This part holds the disinfectant of a misting robot and stands low in its tower.

Datum: middle of the underside; x to the right, y to the rear.
- 7 litres up to a fill line that a porter can read from behind, and 1 litre free above it for what runs back from the mist chamber.
- Top: welded filler neck with a 54 spigot at (0, 58); 24 bung for the suction hose at (62, 70); 25 return hose at (−54, −49), a tight push fit.
- Floor: welded 12 outlet at (62, 0).
- Rear: two float switches in 24 bungs at x −55, one near the bottom and one at the fill line.
- A bar across the top holds it down against 265 N.
- Room: 200 wide, 230 deep, 270 high. The drip tray reaches 13 up round the tank's foot, and there leaves only 191 in width and 109 forward of the datum.
- Water with dilute disinfectant; 150 a year.

Necks have to be welded on, the level has to show and the liquid must do no harm, so the material is natural HDPE. Rotational moulding makes the closed body without a seam, from one simple mould that suits 150 a year. It asks for an even wall and round edges: 4 mm and R14.

- The outside is 184 × 210 × 240. The line at 204 mm gives 176 × 202 × 200 = 7.1 litres below and 1.1 litres above.
- The line is engraved 0.5 deep in the rear wall, 50 mm long, where the porter sees it.
- Float ports lie at 30 mm and at the line. Both are in the rear wall, so the switches pull out rearward.
- The return port is cut to 24.4 mm and grips the 25 mm hose.
- All ports are opened after moulding, so the mould needs no inserts.

The part in OpenSCAD (millimetres):

```openscad
// Tank. The level shows through its wall, and is filled to the line in the rear wall.

$fn = 96;
eps = 0.01;

OUTLET_AT = [62, 0];
OUTLET_D = 12;
TANK = [184, 210, 240];
TANK_R = 14;
TANK_WALL = 4;
FILLER_AT = [0, 58];
FILLER_D = 58;
DIP_AT = [62, 70];
BUNG_D = 24;
FILL_LEVEL = TANK[2] - TANK_WALL - 32;  // leaves 1.1 litres free for the 1.03 that run back from the mist chamber
FILL_MARK = [50, 2, 0.5];
TANK_FLOATS = [[55, 30], [55, FILL_LEVEL]];
STANDPIPE_AT = [-54, -49];
OVERFLOW_HOSE = 25;

NECK_SPIGOT = FILLER_D - 4;
TANK_PORTS = [[NECK_SPIGOT, FILLER_AT], [BUNG_D, DIP_AT], [OVERFLOW_HOSE - 0.6, STANDPIPE_AT]];

// A rectangle with round ends.
module oblong(size) {
    hull()
        for (x = [-1, 1] * (size[0] - size[1]) / 2)
            translate([x, 0]) circle(d = size[1]);
}

// A cutter that opens both faces of a wall from z0 to z1.
module hole(d, z0, z1, at) {
    translate([at[0], at[1], z0 - eps])
        cylinder(d = d, h = z1 - z0 + 2 * eps);
}

// A ball with vertices at its poles, so that it reaches its full height.
module ball(r) {
    rotate_extrude()
        intersection() {
            circle(r);
            translate([0, -r]) square([r, 2 * r]);
        }
}

module tank_body(inset = 0) {
    hull()
        for (x = [-1, 1] * (TANK[0] / 2 - TANK_R),
             y = [-1, 1] * (TANK[1] / 2 - TANK_R),
             z = [TANK_R, TANK[2] - TANK_R])
            translate([x, y, z]) ball(TANK_R - inset);
}

// The rear wall, seen from behind: x to the left, y up, z out of the tank.
module tank_back() {
    translate([0, TANK[1] / 2, 0]) rotate([90, 0, 180]) children();
}

difference() {
    tank_body();
    tank_body(TANK_WALL);
    for (port = TANK_PORTS)
        hole(port[0], TANK[2] - TANK_WALL, TANK[2], port[1]);
    hole(OUTLET_D, 0, TANK_WALL, OUTLET_AT);
    tank_back() {
        for (at = TANK_FLOATS)
            hole(BUNG_D, -TANK_WALL, 0, at);
        translate([0, FILL_LEVEL, -FILL_MARK[2]])
            linear_extrude(FILL_MARK[2] + eps) oblong(FILL_MARK);
    }
}
```
